Two upright members form the moving column of a hand-guided lift. Each carries a guide rail; a separate tube takes the lifted weight. Datum: lower end, centre of the section.

- Guide rail: 20 mm wide, 1000 mm long, from 153 mm above the lower end. It lies on the inner face, 40 mm off centre, with M5 screws every 60 mm.
- An end plate at each end, held by two M12 screws at 40 mm to either side of centre and 20 mm towards the outer face.
- Brackets, cable fittings and rubbing strips on the other faces, with M8 and M5 screws, to be set on site.
- Bending: about 70 N m from the operator's push.
- Length up to 1250 mm.
- Indoors; 20 a year.

So many fittings that must be movable call for slots instead of drilled holes. I use a 120 × 80 mm slotted extrusion on a 40 mm grid, in 6063-T6. Its ten slots take nuts on all four faces. One slot of the inner face lies exactly 40 mm off centre, so the 20 mm rail sits over it with about 6 mm of bearing on each side and is screwed into a nut strip.

The section also has six round cores of 10.2 mm, the tapping size for M12. At each end I tap the two at ±40 and 20 mm, 33 mm deep, and need no welded or inserted nuts.

The length is 1160 mm, which leaves 7 mm above the rail. The bar stands 120 mm deep in one direction and 80 mm in the other, so 70 N m is a light load for it. The work is two saw cuts, four threads and anodising.

The model, in FreeCAD:

```python
"""Sliding profile."""

import FreeCAD as App
import Part
from FreeCAD import Vector

GRID, PROFILE_W, PROFILE_D, PROFILE_L = 40, 120, 80, 1160
SLOT_W, SLOT_LIP, SLOT_ROOM, SLOT_DEEP, CORE_D = 8.2, 4.5, 20, 12.2, 10.2
CORE_THREAD = 33
SIDES = (-1, 1)


def outline(*corners):
    """A closed wire through corners (x, y)."""
    points = [Vector(x, y, 0) for x, y in corners]
    return Part.makePolygon(points + points[:1])


def both_sides(*corners):
    """The corners of a right half, followed by those of the left."""
    return [*corners, *[(-x, y) for x, y in reversed(corners)]]


PROFILE_CORES = [(x, y) for x in (-GRID, 0, GRID) for y in (-GRID / 2, GRID / 2)]
END_SCREWS = [(-GRID, GRID / 2), (GRID, GRID / 2)]


def profile_outline():
    """The profile's edge with its ten slots."""
    slot = both_sides((SLOT_ROOM / 2 - 4.7, SLOT_DEEP), (SLOT_ROOM / 2, SLOT_DEEP - 4.7), (SLOT_ROOM / 2, SLOT_LIP), (SLOT_W / 2, SLOT_LIP), (SLOT_W / 2, 0))
    slot = slot[5:] + slot[:5]
    points = []
    for quarter in range(4):
        long, deep = (PROFILE_W, PROFILE_D) if quarter % 2 == 0 else (PROFILE_D, PROFILE_W)
        side = [(3 - long / 2, 0), *[(GRID * (k + 0.5) - long / 2 + u, v) for k in range(long // GRID) for u, v in slot], (long / 2 - 3, 0)]
        for u, v in side:
            point = complex(u, v - deep / 2) * 1j**quarter
            points.append((point.real, point.imag))
    return points


def profile_voids():
    upper = [(1, 12), (3.5, 12), (8, 16.5), (8, 23.5), (6, 25.5), (12, 31.5), (12, 38), (28, 38), (28, 31.5), (34, 25.5), (32, 23.5), (32, 16.5), (36.5, 12), (43.5, 12), (45.5, 14), (51.5, 8), (58, 8)]
    void, corner = upper + [(x, -y) for x, y in reversed(upper)], [(52, 32), (58, 32), (58, 36), (56, 38), (52, 38)]
    return [[(side * x, y) for x, y in void] for side in SIDES] + [[(a * x, b * y) for x, y in corner] for a in SIDES for b in SIDES]


def column_profile():
    wires = [outline(*profile_outline())]
    wires += [outline(*void) for void in profile_voids()]
    wires += [Part.Wire(Part.makeCircle(CORE_D / 2, Vector(x, y, 0))) for x, y in PROFILE_CORES]
    face = Part.makeFace(wires, "Part::FaceMakerBullseye")
    return face.extrude(Vector(0, 0, PROFILE_L))


def make_sliding_profile():
    screws = [Part.makeCylinder(6, CORE_THREAD, Vector(x, y, z)) for x, y in END_SCREWS for z in (0, PROFILE_L - CORE_THREAD)]
    return column_profile().cut(screws)


result = make_sliding_profile()
Part.show(result)
```
